The arm of a humanoid robot hangs from the output horn of a shoulder servo. It has to stand 17 mm further out than the horn, and this part fills that distance.

- On one side: the horn, 28 mm across, with four M2.5 threads on a 22 mm circle and a centre screw 8 mm across, on which nothing may press.
- On the other side: the flat base of the arm's frame, 4.5 mm thick, with four 2.9 mm holes on the same circle.
- The same four screws, class 10.9, clamp frame and spacer to the horn.
- It passes the servo's peak torque of 8.4 N m, and a similar rocking moment when the arm is stretched out.
- Two a year, for indoor use.

Four separate posts would fill the gap too, but each would bend as the arm rocks. One thick ring keeps the joint stiff and gives the frame a broad seat.

It is turned from 7075-T6 bar, 28 mm across like the horn and 17 mm long, then drilled with four 2.9 mm holes. The 12 mm bore clears the horn's centre screw and leaves 3.5 mm of wall inside the screw holes.

Torque goes through by friction. At the screws' radius, 8.4 N m is 8.4 / 0.011 = 764 N. Four M2.5 screws at about 2 kN each, with a friction of 0.15, hold some 1,200 N, so the spacer needs neither dowels nor a spigot.

The part in build123d (millimetres):

```python
"""Horn spacer."""

import math
from build123d import *

CLEAR = {2: 2.4, 2.5: 2.9, 3: 3.4, 4: 4.5, 5: 5.5, 6: 6.6, 8: 9}
LEAD_IN = 0.5
HORN_D = 28
HORN_PCD = 22
HORN_SPACER = 17


def stepped(steps, top=0.0, inside=False):
    """Radius and height of each corner of turned steps (diameter, length), from the top down, with lead-in chamfers."""
    sign, points, z = -1 if inside else 1, [], top
    sizes = [sign * d for d, _ in steps]
    for k, (d, length) in enumerate(steps):
        above, below = (d > 0 and all(sizes[k] > other + 2.5 * LEAD_IN for other in others) for others in (sizes[:k], sizes[k + 1:]))
        r, edge = d / 2, d / 2 - sign * LEAD_IN
        points += [(edge, z), (r, z - LEAD_IN)] if above else [(r, z)]
        z = round(z - length, 3)
        points += [(r, z + LEAD_IN), (edge, z)] if below else [(r, z)]
    return points


def half_section(outside, bore=None, top=0.0):
    inner = stepped(bore or [(0, sum(length for _, length in outside))], top, inside=True)
    with BuildSketch(Plane.XZ) as section:
        Polygon(*inner, *stepped(outside, top)[::-1], align=None)
    return section.sketch


def bore(d, depth, start=0.0):
    """A round hole, down from each current location."""
    add(Solid.make_cylinder(d / 2, depth + start, Plane.XY.offset(-depth)), mode=Mode.SUBTRACT)


def circle_points(pcd, count, start=0):
    return [(pcd / 2 * math.cos(a), pcd / 2 * math.sin(a)) for a in (math.radians(start + 360 * k / count) for k in range(count))]


HORN_HOLES = circle_points(HORN_PCD, 4, 45)
SPACER_OUTSIDE, SPACER_BORE = [(HORN_D, HORN_SPACER)], [(12, HORN_SPACER)]

with BuildPart() as spacer:
    revolve(half_section(SPACER_OUTSIDE, SPACER_BORE), Axis.Z)
    with Locations(*HORN_HOLES):
        bore(CLEAR[2.5], HORN_SPACER)

result = spacer.part
```
